Halfway along each outboard elevon of a drone, the wing in front needs a rib to hold its skins to shape. The next ribs stand 272 mm away on either side. No servo, hinge or cable is attached here. 120 a year.

Datum is the elevon's hinge line in the chord plane; forward distances are positive, and the rib stands square to that line. The main spar, a 40 mm tube, crosses 159 ahead and 3.5 above, at 3.5° off square. A web that closes the wing has its front face 19 ahead. The skins follow the supplied section, about 49 mm deep at the spar. A strip inside the leading edge reaches 7 below the chord plane.

At 3 g the rib passes about 60 N from skins to spar. Everything is glued.

With only 60 N to pass on, weight decides. The rib is 2 mm plywood, laser-cut and varnished.

A 40 mm spar in a 49 mm section leaves little wood, about 4 mm above and below the hole. The hole must therefore fit closely. Since the tube crosses at 3.5°, a round hole would leave no room fore and aft, so it is a slot 40.4 mm long and 40.2 high. Glue fills the rest and lets the tube support the thin bridges.

One window opens the web ahead of the spar and one behind it, each with rounded corners and at least 7 mm of rim along the skins. The rib ends flat at 19 mm ahead of the hinge, where the closing web is glued against it. In front it stops where the section is 9 mm deep below the chord plane, clear of the leading edge's strip.

The part in build123d (millimetres):

```python
"""Outer bay rib."""

import math
from functools import cache
from build123d import *

AXIS_Z = 440  # fuselage and pusher axis
WING_Z = 565  # chord plane
BOOM_X = 750
BOND = 0.15  # glue line
BODY = [(-750, 220, 0.36), (-600, 263, 0.215), (-400, 294, 0.1), (-200, 304, 0.008), (0, 298, -0.065), (200, 278, -0.13),
        (450, 237, -0.203), (700, 176, -0.288), (900, 110, -0.375), (1070, 38, -0.47)]
DOME_Y = BODY[0][0]
LE_Y, LE_SWEEP = -672, 29.5  # leading edge on the centre line
TE_Y, TE_SWEEP = -112, 26
THICKNESS, CAMBER, NOSE_DRAFT = 0.12, 0.3, 0.012  # cambered near the nose only, so that the elevons trim it with 5 deg
TIP_X = 2280
FAIRING_X, FAIRING_TOE = 241, 3.8  # the fairing's edge on the fuselage lies in an upright plane through this x at y = 0, toed in at the front
FAIRING_REACH = 380
SPAR_Y, SPAR_RISE = -532, 3.5  # the main spars meet here on the centre line, a little above the chord plane
REAR_SPAR_C = 110
SEAM_S = 1120
OUTER_SPAR, TORSION_TUBE = (40, 0.75), (12, 0.8)
ELEVON_CHORD = 80
HINGE_H, ELEVON_PITCH = 1300, 545  # inner face of the first hinge rib, and from one to the next


def sin(degrees):
    return math.sin(math.radians(degrees))


def cos(degrees):
    return math.cos(math.radians(degrees))


def tan(degrees):
    return math.tan(math.radians(degrees))


def steps(first, last, count):
    return [first + (last - first) * k / count for k in range(count + 1)]


def solve(miss, low, high):
    """Where miss changes its sign between low and high."""
    rising = miss(high) > miss(low)
    for _ in range(40):
        middle = (low + high) / 2
        low, high = (low, middle) if (miss(middle) > 0) == rising else (middle, high)
    return middle


SPAR = Plane((0, SPAR_Y, 0), (cos(LE_SWEEP), sin(LE_SWEEP), 0), (0, 0, 1))
HINGE = Plane((0, TE_Y - ELEVON_CHORD / cos(TE_SWEEP), 0), (cos(TE_SWEEP), sin(TE_SWEEP), 0), (0, 0, 1))
ROOT = Plane((FAIRING_X, 0, 0), (cos(FAIRING_TOE), -sin(FAIRING_TOE), 0), (0, 0, 1))


def world(frame, *point):
    return frame.origin + frame.x_dir * point[0] + frame.y_dir * point[1] + frame.z_dir * (point[2] if len(point) > 2 else 0)


def local(frame, point):
    arm = Vector(point) - frame.origin
    return Vector(arm.dot(frame.x_dir), arm.dot(frame.y_dir), arm.dot(frame.z_dir))


def meridian(y):
    """Radius and slope of the fuselage at a station."""
    k = max(0, min(len(BODY) - 2, sum(row[0] <= y for row in BODY) - 1))
    (y0, r0, m0), (y1, r1, m1) = BODY[k:k + 2]
    step, d = y1 - y0, y - y0
    a = (3 * (r1 - r0) / step - 2 * m0 - m1) / step
    b = (m0 + m1 - 2 * (r1 - r0) / step) / step ** 2
    return r0 + d * (m0 + d * (a + d * b)), m0 + d * (2 * a + 3 * d * b)


def radius(y, depth=0.0):
    """Radius of the surface that lies this deep under the outside."""
    r, slope = meridian(y)
    return r - depth * math.hypot(1, slope)


def foil(t, side):
    """The wing's section in chords, from the nose (t = 0) to the trailing edge (1), on the upper (1) or lower (-1) side."""
    along = t * (t + NOSE_DRAFT) / (1 + NOSE_DRAFT)
    half = 5 * THICKNESS * (0.2969 * t - 0.126 * t ** 2 - 0.3516 * t ** 4 + 0.2843 * t ** 6 - 0.1036 * t ** 8)
    return along, side * half * (1 + side * CAMBER * (1 - along) ** 2)


def plain_wing(out, t, side):
    """A point of the wing without its fairing, this far out from the fairing's plane: y in that plane, and z."""
    along, high = foil(t, side)
    y0, slope = LE_Y + along * (TE_Y - LE_Y), tan(LE_SWEEP) + along * (tan(TE_SWEEP) - tan(LE_SWEEP))
    x = (FAIRING_X + out / cos(FAIRING_TOE) + y0 * tan(FAIRING_TOE)) / (1 - slope * tan(FAIRING_TOE))
    chord = TE_Y - LE_Y + x * (tan(TE_SWEEP) - tan(LE_SWEEP))
    return (x - FAIRING_X) * sin(FAIRING_TOE) + (y0 + slope * x) * cos(FAIRING_TOE), high * chord


def shoulder(along):
    """Height over the chord plane at which the fairing's plane cuts the fuselage."""
    x, y = FAIRING_X + along * sin(FAIRING_TOE), along * cos(FAIRING_TOE)
    return math.sqrt(max(radius(y, -BOND) ** 2 - x * x, 0)) + AXIS_Z - WING_Z


FAIRING_ENDS = solve(shoulder, DOME_Y, -400), solve(shoulder, 0, 400)


def mould_line(out, t, side):
    """A point on the inside of the wing's skin, in the frame ROOT. Toward the fuselage the section swells into the fairing."""
    (y, z), (root_y, root_z) = plain_wing(out, t, side), plain_wing(0, t, side)
    edge = FAIRING_ENDS[0] + (FAIRING_ENDS[1] - FAIRING_ENDS[0]) * t * (t + 0.3) / 1.3
    near = max(0, 1 - out / FAIRING_REACH)
    return Vector(out, y + (edge - root_y) * near ** 5, z + (shoulder(edge) - root_z) * near ** 6 * (side > 0))


RIB_T = 3
HINGE_RIBS = [HINGE_H + k * ELEVON_PITCH for k in range(3)]


def skin_height(point, side):
    """Height of the skin's inside over a point in plan."""
    out, aft, _ = local(ROOT, point)
    return mould_line(out, solve(lambda t: mould_line(out, t, side).Y - aft, 0, 1), side).Z


def rib_plane(frame, station):
    """The middle plane of a rib: x aft, y up, z outboard."""
    return Plane(world(frame, station, 0), frame.y_dir, frame.x_dir)


RIBS = {"root": rib_plane(ROOT, 110), "middle": rib_plane(ROOT, 310), "boom": rib_plane(Plane.XY, BOOM_X),
        "seam": rib_plane(SPAR, SEAM_S - 1 - RIB_T / 2), "panel": rib_plane(SPAR, SEAM_S + 1 + RIB_T / 2), "torsion": rib_plane(HINGE, 1140),
        "inner servo": rib_plane(HINGE, HINGE_RIBS[0] + RIB_T / 2), "inner bay": rib_plane(HINGE, HINGE_RIBS[0] + ELEVON_PITCH / 2),
        "outer servo": rib_plane(HINGE, HINGE_RIBS[1] + RIB_T / 2), "outer bay": rib_plane(HINGE, HINGE_RIBS[1] + ELEVON_PITCH / 2),
        "hinge": rib_plane(HINGE, HINGE_RIBS[2] + RIB_T / 2), "tip": rib_plane(Plane.XY, TIP_X - RIB_T / 2)}
RIB_RIM, RIB_NOSE = 7, 9  # a rib ends behind the nose strip, where it is this deep under the chord plane
WEB_N = -19  # front face of the rear web
LIGHT_RIB_T = 2  # of the ribs that only hold the skins in shape


def rib_room(plane, u, side, thickness=RIB_T):
    return min(side * skin_height(world(plane, u, 0, w), side) for w in (-thickness / 2, thickness / 2)) - BOND


def crossing(plane, c):
    """Where a line along the spars, this far aft of the main one, crosses a rib."""
    return (c - local(SPAR, plane.origin).Y) / plane.x_dir.dot(SPAR.y_dir)


def spar_hole(plane, c, d, thickness=RIB_T, height=SPAR_RISE):
    skew = math.degrees(math.acos(min(1, plane.z_dir.dot(SPAR.x_dir))))
    with Locations((crossing(plane, c), height)):
        if skew < 0.1:
            Circle(d / 2 + 0.1, mode=Mode.SUBTRACT)
        elif skew < 5:
            SlotOverall((d + 0.2) / cos(skew) + thickness * tan(skew), d + 0.2, mode=Mode.SUBTRACT)
        else:  # the tube's section in each of the rib's faces
            Rectangle(thickness * tan(skew), d + 0.2, mode=Mode.SUBTRACT)
            with GridLocations(thickness * tan(skew), 0, 2, 1):
                Ellipse((d / 2 + 0.1) / cos(skew), d / 2 + 0.1, mode=Mode.SUBTRACT)


def rib_web(name, spars, windows, first=None, last=None, thickness=RIB_T):
    """A rib's outline with its spar holes and its windows, which are given by their ends aft of the main spar."""
    plane, spar = RIBS[name], crossing(RIBS[name], 0)

    def room(u, side):
        return rib_room(plane, u, side, thickness)

    first = solve(lambda u: room(u, -1) - RIB_NOSE, spar - 400, spar) if first is None else first
    last = solve(lambda u: room(u, -1) - 2.5, spar, spar + 700) if last is None else last
    stations = [first + (last - first) * t * (t + 0.15) / 1.15 for t in steps(0, 1, 18)]
    with BuildSketch() as sketch:
        with BuildLine():
            top, bottom = (Spline([(u, side * room(u, side)) for u in stations]) for side in (1, -1))
            Line(top @ 0, bottom @ 0)
            Line(top @ 1, bottom @ 1)
        make_face()
        for c, size in spars:
            spar_hole(plane, c, size[0], thickness)
        for ends in windows:
            ends = [crossing(plane, c) for c in ends]
            above, below = (min(room(u, side) for u in ends) - RIB_RIM for side in (1, -1))
            with Locations((sum(ends) / 2, (above - below) / 2)):
                RectangleRounded(ends[1] - ends[0], above + below, min(above + below, ends[1] - ends[0]) * 0.35, mode=Mode.SUBTRACT)
    return sketch.sketch


PANEL_SPARS = [(0, OUTER_SPAR), (REAR_SPAR_C, TORSION_TUBE)]


def plain_rib(*web, thickness=RIB_T, **ends):
    with BuildPart() as part:
        extrude(rib_web(*web, thickness=thickness, **ends), amount=thickness / 2, both=True)
    return part.part


@cache
def make_outer_bay_rib():
    return plain_rib("outer bay", PANEL_SPARS[:1], [(-85, -30), (30, 125)], last=WEB_N, thickness=LIGHT_RIB_T)


result = make_outer_bay_rib()
```
